The lower shelf of a welded machine stand carries the controller and a scrap bin.

1. The stand measures 690 by 480 mm outside. Its four legs are 50 mm square and stand in the corners, flush with the outside.
2. Rails 50 mm wide join the legs on all four sides, flush with the outside. The shelf lies on them and is welded to them.
3. The opening between the rails is 590 by 380 mm.
4. The controller weighs 10 kg, stands on about 390 by 190 mm near the middle, and has its long side along the stand's.
5. Hands and loose cables meet the outer edges.
6. The shelf is coated together with the stand.
7. Forty are needed a year.

A flat sheet is enough if it does not sag visibly between the rails. I check the 390 mm wide strip under the controller as a free beam across the 380 mm opening, with all 100 N at its middle. At 2 mm thick it sags 2.1 mm and sees 36 MPa. That is pessimistic, since the load is spread and the edges are welded. A 1 mm sheet would sag eight times as much.

The material is S235, which welds to the rails. The blank is laser-cut to the stand's full 690 by 480 mm, so it covers the rails. Each corner is notched by 50.5 mm, which leaves 0.5 mm to the leg for fitting.

No folds are needed, because the rails stiffen the edges. The long cut edges are broken by 0.3 mm on both faces, for hands, cables and the coating.

CAD program (build123d, mm):

```python
"""Shelf."""

from build123d import *

BOTH = (-1, 1)
BENCH_BREAK = 0.3  # on cut edges that hands meet and no cutter reaches; it is brushed or filed at the bench


def break_edges(part, t, shortest=0):
    """Breaks the cut edges of a sheet of thickness t, on both faces. Screw holes are left, and so are the short edges in reliefs and shut corners."""
    cut = part.faces().filter_by(lambda face: 2 * face.area / face.outer_wire().length < t)
    rims = {edge for face in cut for edge in face.edges()}
    outlines = [wire for face in part.faces() if face not in cut for wire in face.wires() if wire.length > 30]
    chamfer([edge for wire in outlines for edge in wire.edges() if edge in rims and edge.length > (shortest or 5 * t)], BENCH_BREAK)


STAND_W = 690
TUBE = 50
STAND_D = 480
SHELF_T = 2
LEG_X, LEG_YS = (STAND_W - TUBE) / 2, (TUBE / 2, STAND_D - TUBE / 2)
LEG_PLACES = [Pos(side * LEG_X, y, 0) for y in LEG_YS for side in BOTH]
broken = True

with BuildPart() as part:
    with BuildSketch():
        with Locations((0, STAND_D / 2)):
            Rectangle(STAND_W, STAND_D)
        with Locations(*LEG_PLACES):
            Rectangle(TUBE + 1, TUBE + 1, mode=Mode.SUBTRACT)
    extrude(amount=SHELF_T)
    if broken:
        break_edges(part, SHELF_T)

result = part.part
```
